Close the nose of a battery machine's welded tub, and carry its battery isolator and charging inlet where a person can reach both from the front. 60 a year.

Heights are from the ground, sideways positions from the centre line. The floor's upper face is at 108. The side walls end here, with outer faces at 232 on each side and tops at 265.

Both devices have M22 barrels with 14 mm of thread and a 6 mm nut, and need a 22.3 hole. The isolator's collar is 46 across and it reaches 62 behind the outer face; the inlet's collar is 34 and it reaches 34. Behind the plate a gear case fills the strip from 20 to 110 on the left, leaving only 54 from the outer face. An earth stud will be welded inside at 195 left, 240 up. The nose gets knocked on site.

The plate is 464 x 157, standing on the floor and covering both wall ends, so it can be welded along three edges and ties the walls together. It is flat S355, laser-cut with its holes.

Thickness is set from two sides. Knocks ask for more than sheet, but the device barrels have 14 mm of thread and the nut takes 6. A 6 mm plate leaves 2 to spare.

The isolator is 62 deep and would hit the gear case, which leaves 54. It therefore goes on the other side, 140 right. The inlet goes 150 left, outside the gear case, where its lead has room to turn.

Both holes are 215 up. That leaves 27 above the isolator's collar and keeps the devices high on the plate for the hand. The inlet is also 45 sideways from the earth stud, so its nut can be turned.

The model, in CadQuery:

```python
"""Front plate, drawn lying flat: x runs to the machine's left from the centre line, y is the height from the ground, and z points forwards from the inner face."""

import cadquery as cq

THIN = 6
BELLY = 100
FLOOR_T = 8
SILL_TOP = 265
DECK = BELLY + FLOOR_T
TUB_NOSE_Y = 232
ISOLATOR_Y, INLET_Y, FRONT_PANEL_Z = -140, 150, 215  # in the front plate
PANEL_HOLE = 22.3


def make_front_plate():
    return (
        cq.Workplane("XY")
        .moveTo(0, (DECK + SILL_TOP) / 2)
        .rect(2 * TUB_NOSE_Y, SILL_TOP - DECK)
        .extrude(THIN)
        .faces(">Z")
        .workplane(origin=(0, 0, THIN))
        .pushPoints([(ISOLATOR_Y, FRONT_PANEL_Z), (INLET_Y, FRONT_PANEL_Z)])
        .hole(PANEL_HOLE)
    )


result = make_front_plate()
```
